- Hangs under a robot's elbow and joins a motor to an upright hypoid pinion by a spur pair.
- Datum: pinion axis at the joint face; x forward, y far side, depths downward.
- Elbow: M6 threads at (45, −35), (38, 79), (−47, −14), (−23, 97); 6 mm pins at (46, 52), (−54, 96).
- Pinion: lower bearing 40 mm outside, 13.25 wide, top at depth 5, on a 0.5 mm shim. The motor gives up to 5.7 N m, which the spur pair doubles to 11.4 N m at the pinion.
- Wheel: 70 mm across, reaching to depth 3.
- Motor, 2.8 kg: axis at (−23.2, 45.4), face at depth 36, 80 mm square, pilot 70 × 3, four M6 on a 90 mm circle at 45°. Its gear is 36 mm across.
- Grease-tight, with a filling port reached from below. It rides on a moving arm.
- 400 a year; a foundry supplies heat-treated aluminium.

Every room in this case opens either to the elbow or to the motor, so it can be sand cast without a core, parted at the joint face. I use A356-T6, because the case travels with the arm.

The pinion's alignment with the elbow depends on the bearing seat and the two pin holes, so all three are cut from the joint side. The wheel gets a chamber 78 mm wide and 5 deep, 4 mm clear of its teeth. The motor's gear gets a 42 mm hole right through, 3 mm clear.

The tight place is between the bearing pocket and one of the motor's screw holes, which overlap in plan. With threads 10 mm deep, drilled to 12, about 4 mm of metal stay between grease and screw hole, and 2.7 mm at the tip of the drill's cone. Longer threads would soon eat that up.

The filling port sits at the end of a cast leg beside the motor, 77 mm below the joint. An 8 mm drilled way leads up from it into the wheel chamber.

CAD program (CadQuery, mm):

```python
"""Gear case. The brief's datum, the pinion's axis at the joint face, lies at (200, -22, -115) here, and z points up."""

import math
import cadquery as cq

DRAFT = 1.5
STOCK = 3  # on machined faces of castings
SHIM = 0.5
LEAD = 0.5  # lead-in chamfer
PITCH = {6: 1}
CLEAR = {6: 6.6}
PLUG_D = 10
PLUG_PITCH = 1
DOWEL_D, DOWEL_L = 6, 16
CORD_GROOVE = (2.8, 1.5)
GEAR_RING = 58
SERVO_FLANGE, SERVO_PILOT, SERVO_SPIGOT, SERVO_PCD = 80, 70, 3, 90
PINION_BEARING = (17, 40, 13.25)
FLOOR_Z = -115
PINION_AT = (200, -22)
PINION_BEARINGS_Z = (-120, -85)
J4_MODULE = 1
J4_TEETH = (34, 68)
J4_CENTRES = J4_MODULE * sum(J4_TEETH) / 2
J4_MOTOR_BEARING, J4_MOTOR_Z = 117, -151  # where the motor stands round the hypoid pinion
CASE_OUTLINE = [(133, 83), (133, -32), (172, -69), (256, -69), (256, 68), (190, 83)]  # x, y
CASE_SCREWS, CASE_DOWELS = [(245, -57), (238, 57), (153, -36), (177, 75)], [(246, 30), (146, 74)]  # a round dowel and a diamond pin
SUMP_AT, SUMP, SUMP_Z, SUMP_CHAMFER = (236, -14), (31, 30, 9), -192, (3, 30)  # the chamfer: where it begins from the middle, and its angle


def polar(radius, angle, about=(0, 0)):
    return about[0] + radius * math.cos(math.radians(angle)), about[1] + radius * math.sin(math.radians(angle))


def flat(at, size, over):
    """The metal over a milled face. size: width, height and corner radius; over: its height, negative for a face that looks down."""
    width, height, corner = size
    return cq.Workplane("XY", origin=at).rect(width, height).extrude(over).edges("|Z").fillet(corner)


def holes(spots, z, d, depth):
    """Round holes from a level; a negative depth runs down."""
    return cq.Workplane("XY", origin=(0, 0, z)).pushPoints(spots).circle(d / 2).extrude(depth)


def seat(at, d, depth):
    """A round H7 seat with a lead-in at its mouth; a negative depth runs down."""
    r = d / 2
    lead = math.copysign(LEAD, depth)
    return (
        cq.Workplane("XZ", origin=at)
        .polyline([(0, 0), (r + LEAD, 0), (r, lead), (r, depth), (0, depth)])
        .close()
        .revolve(360, (0, 0, 0), (0, 1, 0))
    )


def rounded(width, height, corner):
    return cq.Sketch().rect(width, height).vertices().fillet(corner)


def pad(at, size, height, draft=2):
    """A rounded rectangular pad whose end lies at the point, widening upwards to its root."""
    grow = height * math.tan(math.radians(draft))
    root = rounded(size[0] + 2 * grow, size[1] + 2 * grow, size[2] + grow)
    return (
        cq.Workplane("XY", origin=at)
        .placeSketch(rounded(*size), root.moved(cq.Location(cq.Vector(0, 0, height))))
        .loft(ruled=True)
    )


J4_MOTOR_AT = polar(J4_CENTRES, J4_MOTOR_BEARING, PINION_AT)
J4_MOTOR_SCREWS = [polar(SERVO_PCD / 2, 45 + 90 * k, J4_MOTOR_AT) for k in range(4)]
J4_PORT = (SUMP_AT[0] - 5, SUMP_AT[1])
CASE_H = FLOOR_Z - J4_MOTOR_Z
CASE_FLOOR, PINION_FOOT = PINION_BEARINGS_Z[0], PINION_BEARINGS_Z[0] - PINION_BEARING[2]

# casting
outline = cq.Sketch().polygon(CASE_OUTLINE + CASE_OUTLINE[:1]).vertices().fillet(10)
case = (
    cq.Workplane("XY", origin=(0, 0, FLOOR_Z + STOCK))
    .placeSketch(outline)
    .extrude(-(CASE_H + 2 * STOCK), taper=DRAFT)
    .union(pad((*SUMP_AT, SUMP_Z - STOCK), SUMP, J4_MOTOR_Z - SUMP_Z + 2))
)

# sump chamfer
chamfer_x = SUMP_AT[0] + SUMP_CHAMFER[0]
chamfer_rise = 30 * math.tan(math.radians(SUMP_CHAMFER[1]))
case = case.cut(
    cq.Workplane("XZ", origin=(chamfer_x, SUMP_AT[1], SUMP_Z))
    .polyline([(0, 0), (30, 0), (30, chamfer_rise)])
    .close()
    .extrude(30, both=True)
)

# joint face, and the small flat that is left where the runner is milled off
case = case.cut(flat((197, 7, FLOOR_Z), (136, 160, 3), STOCK + 1))
case = case.cut(flat((CASE_OUTLINE[3][0] + 10, 20, FLOOR_Z - 12), (24, 50, 10), 13))

# motor face, screw seats and sump end
case = case.cut(flat((*J4_MOTOR_AT, J4_MOTOR_Z), (SERVO_FLANGE + 2, SERVO_FLANGE + 2, 7), -(STOCK + 1)))
case = case.cut(holes(CASE_SCREWS, J4_MOTOR_Z, 17, -(STOCK + 1)))
case = case.cut(flat((*J4_PORT, SUMP_Z), (48, 50, 3), -(STOCK + 1)))

# wheel chamber and motor pinion chamber
case = case.cut(holes([PINION_AT], FLOOR_Z, J4_MODULE * J4_TEETH[1] + 10, CASE_FLOOR - FLOOR_Z))
case = case.cut(holes([J4_MOTOR_AT], FLOOR_Z, J4_MODULE * J4_TEETH[0] + 8, -CASE_H))

# pinion bearing seat, and the relief under the inner ring
case = case.cut(seat((*PINION_AT, CASE_FLOOR), PINION_BEARING[1], -(PINION_BEARING[2] + SHIM)))
case = case.cut(holes([PINION_AT], PINION_FOOT - SHIM, PINION_BEARING[1] - 8, -1))

# motor pilot and O-ring seat
case = case.cut(seat((*J4_MOTOR_AT, J4_MOTOR_Z), SERVO_PILOT, SERVO_SPIGOT + 0.5))
case = case.cut(holes([J4_MOTOR_AT], J4_MOTOR_Z + SERVO_SPIGOT, GEAR_RING, CORD_GROOVE[1]))

# case screws and dowels
case = case.cut(holes(CASE_SCREWS, FLOOR_Z, CLEAR[6], -(CASE_H + STOCK)))
case = case.cut(holes(CASE_DOWELS, FLOOR_Z, DOWEL_D, -(DOWEL_L / 2 + 1)))
case = case.cut(holes(CASE_DOWELS, FLOOR_Z, DOWEL_D - 0.2, -(DOWEL_L / 2 + 2)))

# J4 motor screws
case = case.cut(holes(J4_MOTOR_SCREWS, J4_MOTOR_Z, 6, 10))
case = case.cut(holes(J4_MOTOR_SCREWS, J4_MOTOR_Z, 6 - PITCH[6], 10 + 2 * PITCH[6]))

# J4 grease port and grease way
case = case.cut(holes([J4_PORT], SUMP_Z, PLUG_D, 12))
case = case.cut(holes([J4_PORT], SUMP_Z, PLUG_D - PLUG_PITCH, 12 + 2 * PLUG_PITCH))
case = case.cut(holes([J4_PORT], SUMP_Z, 8, CASE_FLOOR - SUMP_Z + 2))

result = case
```
